A cover is needed over the live jaws of a 600 V meter socket. It guides the meter in, and crews must see the jaws through it. Positions are from the meter's centre; heights from the box's rear face.

- Six blades, 19 x 2.4 mm, enter at x = -36.5, -11.1 and 36.5, y = ±36. The jaws' mouths are 102.1 mm high.
- Three posts, 8.1 mm across and 95 mm high, take 4.2 mm screws at (-38.65, 14), (38.65, -14) and (-8.95, -58).
- It carries a small neutral jaw: seat 86 mm high, 2.9 mm screws at (11.1, -23.25) and (11.1, -51.75).
- Barriers between phases, at x = ±25, end 88 mm high and should be carried on.
- A 24 mm socket must pass at (3.55, ±79.5).
- It holds a 3.1 mm wire.
- The meter leaves room up to 115 mm high.
- Pushes reach 50 N; it must resist flame.
- 20,000 a year.

Clear polycarbonate lets the crew see the jaws, insulates and withstands knocks. It must be a flame-retardant grade rated V-0, as common grades may drip burning onto the jaws. The shield has many shapes in one piece, so it is injection moulded, with a general wall of 2 mm.

Its face lies 105 mm high, with the underside 0.9 mm above the jaws. Each blade enters a funnel that narrows from 8 x 24 mm to about 5.3 x 21.3 mm, so a slightly misplaced blade is led into its jaw. A raised rim makes each funnel 3 mm deep.

The screw heads sit in pockets 8 mm deep. Below each pocket a skirt 8.5 mm long slips over the post. It locates the shield and lengthens the path over the surface from screw to live jaw. The neutral jaw sits in a well 19 mm deep, with blind bosses for its screws.

Ribs under the face reach down to 0.3 mm above the barriers. Round notches of 25 mm let the socket pass. The sides slope back by 12 degrees, and a small open clip on the front holds the wire.

The part in CadQuery (millimetres):

```python
"""Shield."""

import cadquery as cq
from math import cos, radians, sin, tan

BLADE_T, OUTER_X, MIDDLE_X, ROW_Y = 2.4, 36.5, 11.1, 36  # ANSI C12.10 form 16S meter: blades 19 x 2.4 that reach 35 behind its rim
SET_BACK = 0.15  # of a fixed face from its blade; the jaw's root bends, about 150 N/mm, so the shut jaw follows the blade
POLES = [(x - side * (BLADE_T / 2 + SET_BACK), side) for x, side in ((-OUTER_X, -1), (-MIDDLE_X, 1), (OUTER_X, 1))]  # fixed face, open side
PLATE_Z = 30
PIVOT_Z = 50
LUG_X = 16
LUG_Y = 43.5
BARRIER_X, BARRIER_Z = (-25, 25), 88
SHIELD_Z, SHIELD_T, SHIELD_FLAT, SHIELD_W, SHIELD_L, SHIELD_SLOPE = 105, 2, 47.5, 120, 104, 12
SLOT_W, SLOT_L, FUNNEL = 8, 24, 24  # mouth of a blade's slot, and the slope of its sides in degrees
POST_X = 3.5
POST_Y = 22
POST_L = 30
POST_D = 8.4
SKIRT_L = 8.5  # of the shield over each post: 13 of creepage from screw to jaw
POSTS = [(0, 1, -1), (2, -1, 1), (1, -1, -1)]  # pole, row, above or below its jaw
SHIELD_SCREWS = [(POLES[p][0] + POLES[p][1] * POST_X, row * ROW_Y + way * POST_Y) for p, row, way in POSTS]
POCKET_Z, POCKET_D = PLATE_Z + PIVOT_Z + POST_L / 2 + SHIELD_T, (9, 11)
WELL_AT, WELL_W, WELL_L, WELL_Z = (12.8, -41.2), 14.2, 47.6, 86
SEVENTH_Y = -37.5
SEVENTH_PITCH = 28.5
HOOK_AT, LEAD_D = (-29, 7, SHIELD_Z + 3.5), 3.1


def rounded(*corners):
    """Polygon from corners (x, y) or (x, y, radius)."""
    points = [c[:2] for c in corners]
    shape = cq.Sketch().polygon([*points, points[0]])
    for x, y, r in (c for c in corners if len(c) == 3):
        shape = shape.reset().vertices(cq.selectors.NearestToPointSelector((x, y, 0))).fillet(r)
    return shape.reset()


def rounded_rects(points, width, length, r):
    """Rectangles with rounded corners, one at each point."""
    return cq.Sketch().push(points).rect(width, length).reset().vertices().fillet(r).reset()


def cones(points, z, bottom, top, height):
    """Upright cones that hang down from z, one at each point."""
    cone = cq.Solid.makeCone(bottom, top, height, cq.Vector(0, 0, z - height))
    return cq.Workplane("XY").pushPoints(points).eachpoint(lambda loc: cone.moved(loc), True)


def mirrored(half):
    """Both halves of a run of corners that is symmetric about x = 0."""
    return [*half, *[(-x, *rest) for x, *rest in reversed(half)]]


SEVENTH_SCREWS = [(MIDDLE_X, SEVENTH_Y + s * SEVENTH_PITCH / 2) for s in (1, -1)]


def shield_section(reach):
    """Section of the shield's face and its two wings, whose middle line runs out to x = reach."""
    slope, t = radians(SHIELD_SLOPE), SHIELD_T / 2
    z = SHIELD_Z - t
    end_z = z - (reach - SHIELD_FLAT) * tan(slope)
    miter = t * tan(slope / 2)
    return rounded(*mirrored([
        (SHIELD_FLAT - miter, z - t, SHIELD_T),
        (reach - t * sin(slope), end_z - t * cos(slope)),
        (reach + t * sin(slope), end_z + t * cos(slope)),
        (SHIELD_FLAT + miter, z + t, 2 * SHIELD_T),
    ]))


def shield_wells(wall):
    """The pockets of the three screws and of the seventh jaw, grown by a wall."""
    return (
        cq.Workplane("XY", origin=(0, 0, SHIELD_Z))
        .placeSketch(rounded_rects([WELL_AT], WELL_W + 2 * wall, WELL_L + 2 * wall, 1 + wall))
        .extrude(-(SHIELD_Z - WELL_Z + wall), taper=1)
        .union(cones(SHIELD_SCREWS, SHIELD_Z, POCKET_D[0] / 2 + wall, POCKET_D[1] / 2 + wall, SHIELD_Z - POCKET_Z + wall))
    )


SLOTS = [(face + side * (BLADE_T / 2 + SET_BACK), row * ROW_Y) for row in (1, -1) for face, side in POLES]


def shield_slots():
    """Funnels that lead the meter's blades onto the flares of their jaws."""
    return (
        cq.Workplane("XY", origin=(0, 0, SHIELD_Z + 1))
        .placeSketch(rounded_rects(SLOTS, SLOT_W, SLOT_L, 2))
        .extrude(-SHIELD_T - 1, taper=FUNNEL)
    )


w, l = SHIELD_W / 2, SHIELD_L / 2
quarter = [(w + 2, l - 12, 8), (w - 4, l - 6, 5), (SHIELD_FLAT - 3, l - 4), (SHIELD_FLAT - 3, l, 2), (27, l, 1), (27, l + 12, 2), (21, l + 18, 2)]
outline = (
    rounded(*mirrored([*[(x, -y, *r) for x, y, *r in reversed(quarter)], *quarter]))
    .push([(POLES[1][0] + LUG_X, row * (ROW_Y + LUG_Y)) for row in (1, -1)])  # a socket of 24 passes to the middle lugs
    .circle(12.5, mode="s")
    .reset()
)
shield = (
    cq.Workplane("XZ")
    .placeSketch(shield_section(w))
    .extrude(SHIELD_L, both=True)
    .intersect(cq.Workplane("XY").placeSketch(outline).extrude(SHIELD_Z))
)

# ribs that carry the block's barriers on
ribs = (
    cq.Workplane("XY", origin=(0, 0, SHIELD_Z - SHIELD_T))
    .pushPoints([(x, 0) for x in BARRIER_X])
    .rect(1.6, SHIELD_L + 20)
    .extrude(-(SHIELD_Z - SHIELD_T - BARRIER_Z - 0.3), taper=0.6)
)
shield = shield.union(ribs).union(shield_wells(SHIELD_T)).cut(shield_wells(0))

# rims round the slots
rims = (
    cq.Workplane("XY", origin=(0, 0, SHIELD_Z))
    .placeSketch(rounded_rects(SLOTS, SLOT_W + 4, SLOT_L + 5, 2.5))
    .extrude(1)
)
shield = shield.union(rims).cut(shield_slots())

# skirts, which also locate the shield on its posts
r = POCKET_D[0] / 2 + SHIELD_T
shield = (
    shield
    .union(cones(SHIELD_SCREWS, POCKET_Z - SHIELD_T, r - 0.3, r, SKIRT_L))
    .cut(cones(SHIELD_SCREWS, POCKET_Z - SHIELD_T, POST_D / 2 + 0.2, POST_D / 2, SKIRT_L))
)

# diagonal stiffeners
stiffeners = (
    cq.Workplane("XY", origin=(0, 4, SHIELD_Z - SHIELD_T))
    .polarArray(14, 45, 360, 4)
    .rect(20, 1.2)
    .extrude(-1)
)
shield = shield.union(stiffeners)

# clip for the lead
clip = (
    cq.Workplane("YZ", origin=HOOK_AT)
    .placeSketch(
        rounded(*mirrored([(2.9, SHIELD_Z - HOOK_AT[2]), (2.7, 2.6, 0.5), (1.7, 2.6), (1.2, 1.6), (1.2, 0)]))
        .circle(LEAD_D / 2, mode="s")
    )
    .extrude(2, both=True)
)
shield = shield.union(clip)

shield = shield.cut(cq.Workplane("XY").pushPoints(SHIELD_SCREWS).circle(2.3).extrude(SHIELD_Z + 10))

# blind bosses
shield = (
    shield
    .union(cones(SEVENTH_SCREWS, WELL_Z, 3.1, 3.3, 8))
    .cut(cq.Workplane("XY", origin=(0, 0, WELL_Z)).pushPoints(SEVENTH_SCREWS).circle(1.15).extrude(-6.4))
)

result = shield
```
